This is the upper half of a hand-held stop box for a robot; 500 a year. Datum: centre of the box's underside, x toward the cord.

The lower half meets it at z = 13, 140 × 54 mm. It has round sockets, 6 mm wide and 1 mm deep, at (−15, ±13) and (56, ±13), and tapping screws of 2.9 mm come up through them, 7.5 mm past the socket floor.

On top at z = 28 lie a 22 mm stop switch at x = −42, clamped by a ring nut 28 mm across, and a glued keypad, 126 × 35 mm, whose film tail goes down at x = 40. A circuit board hangs below the keypad with its back at z = 20.1, on 2.2 mm screws at (−5, ±12.5) and (31, −12.5). At the cord end sits a connector neck of 16 mm with flats 14.6 mm apart, above and below; on the −y side, at x = 0, a USB socket of 15 × 8 mm. Both are centred on z = 13.

A hand will strike the switch hard. Workshop use, with falls now and then.

A hand-held box that gets struck and dropped calls for a tough, light shell, so I mould it in ABS with 2.2 mm walls. The sides have 2° of draft. The long top edges are rounded at 9 mm for the hand, which still leaves the flat strip that the 35 mm keypad needs.

The top has a 22.3 mm hole for the switch and a slot 12 × 3 mm for the keypad's tail. Four posts hang from the ceiling and reach 1 mm below the parting, into the lower half's sockets, so they both align the halves and take the screws. Their holes narrow from 2.4 to 2.2 mm, so the screws cut their own threads. Three shorter bosses, 5.7 mm high, carry the board.

Connector and USB socket are each half enclosed at the parting, so they drop in before the box is closed. The flat in the connector's opening stops it from turning when the cord is twisted. Two fine grooves mark each flank.

The model, in CadQuery:

```python
"""Handset top."""

import math
import cadquery as cq

HANDSET = (140, 54, 28)
HANDSET_SPLIT, HANDSET_WALL, HANDSET_EDGE, HANDSET_END_EDGE = 13, 2.2, 9, 1.5
HANDSET_POSTS = [(x, y) for x in (-15, 56) for y in (-13, 13)]
STOP_X = -42
STOP_HOLE = 22.3
KEYPAD_X = 20
HANDSET_SEAM_X = 46
USB_X, USB, HANDSET_PLUG = 0, (15, 8), 16
PLUG_FLATS = 14.6  # across the flats that keep the connector from turning
KEY_BOARD_AT = (13, 0, 20.1)
KEY_BOARD_SCREWS = ((-18, -12.5), (-18, 12.5), (18, 12.5))


def turned(points):
    """A half section of (radius, height) corners, turned about Z."""
    return cq.Workplane("XZ").polyline(points).close().revolve(360, (0, 0, 0), (0, 1, 0))


def handset_form(wall=0):
    """The top's outside, or its room: drawn from the parting up."""
    high = HANDSET[2] - HANDSET_SPLIT - wall
    form = (
        cq.Workplane("XY", origin=(0, 0, HANDSET_SPLIT))
        .rect(HANDSET[0] - 2 * wall, HANDSET[1] - 2 * wall)
        .extrude(high, taper=2)
        .edges("|X").edges(">Z").fillet(HANDSET_EDGE - wall)
    )
    if not wall:
        form = (
            form.faces("<X or >X").edges()
            .filter(lambda e: abs(e.Center().z - HANDSET_SPLIT) > 0.1)
            .fillet(HANDSET_END_EDGE)
        )
    return form


def connector_port():
    """The connector's opening on the parting."""
    plane = cq.Workplane("YZ", origin=(HANDSET[0] / 2 + 1, 0, HANDSET_SPLIT))
    deep = -HANDSET_WALL - 3
    flats = plane.rect(HANDSET_PLUG + 1, PLUG_FLATS).extrude(deep)
    return plane.circle(HANDSET_PLUG / 2).extrude(deep).intersect(flats)


def usb_port():
    """The USB socket's opening on the parting."""
    half, high = (USB[0] + 0.4) / 2, USB[1] / 2
    inset = high / math.tan(math.radians(88))
    return (
        cq.Workplane("XZ", origin=(USB_X, -HANDSET[1] / 2 - 1, HANDSET_SPLIT))
        .polyline([(-half, 0), (half, 0), (half - inset, high), (-half + inset, high)])
        .close()
        .extrude(-HANDSET_WALL - 3)
    )


def handset_seams():
    """Two fine grooves down each flank."""
    seams = []
    for x in (-HANDSET_SEAM_X, HANDSET_SEAM_X):
        for flank in (-1, 1):
            notch = cq.Workplane("XY", origin=(x, flank * HANDSET[1] / 2, HANDSET_SPLIT)).polygon(4, 1)
            along = cq.Vector(0, -flank * math.tan(math.radians(2)), 1).normalized() * HANDSET_SPLIT
            seams.append(cq.Workplane(obj=cq.Solid.extrudeLinear(notch.val(), [], along)))
    return seams


def handset_post():
    """A screw post of the top: (outside, hole)."""
    mid, ceiling = HANDSET_SPLIT, HANDSET[2] - HANDSET_WALL
    return (
        turned([(0, mid - 1), (2.9, mid - 1), (3.15, ceiling + 1), (0, ceiling + 1)]),
        turned([(0, mid - 2), (1.2, mid - 2), (1.08, ceiling), (0, ceiling)]),
    )


def handset_windows():
    """For the stop button and the keypad's tail."""
    plane = cq.Workplane("XY", origin=(0, 0, HANDSET[2] - HANDSET_WALL - 1))
    high = HANDSET_WALL + 2
    return [
        plane.center(STOP_X, 0).circle(STOP_HOLE / 2).extrude(high, taper=-1),
        plane.center(KEYPAD_X + 20, 0).slot2D(12, 3, 90).extrude(high, taper=-1),
    ]


def key_board_boss():
    """From the board's back up to the ceiling: (outside, hole)."""
    high = HANDSET[2] - HANDSET_WALL - KEY_BOARD_AT[2]
    return (
        turned([(0, 0), (2.3, 0), (2.45, high + 1), (0, high + 1)]),
        turned([(0, -1), (0.9, -1), (0.82, high), (0, high)]),
    )


part = handset_form().cut(handset_form(HANDSET_WALL))

post, bore = handset_post()
for x, y in HANDSET_POSTS:
    part = part.union(post.translate((x, y, 0))).cut(bore.translate((x, y, 0)))

# the board hangs face down, so its y runs backwards
boss, pilot = key_board_boss()
for x, y in KEY_BOARD_SCREWS:
    spot = (KEY_BOARD_AT[0] + x, KEY_BOARD_AT[1] - y, KEY_BOARD_AT[2])
    part = part.union(boss.translate(spot)).cut(pilot.translate(spot))

for opening in [connector_port(), usb_port()] + handset_seams() + handset_windows():
    part = part.cut(opening)

result = part
```
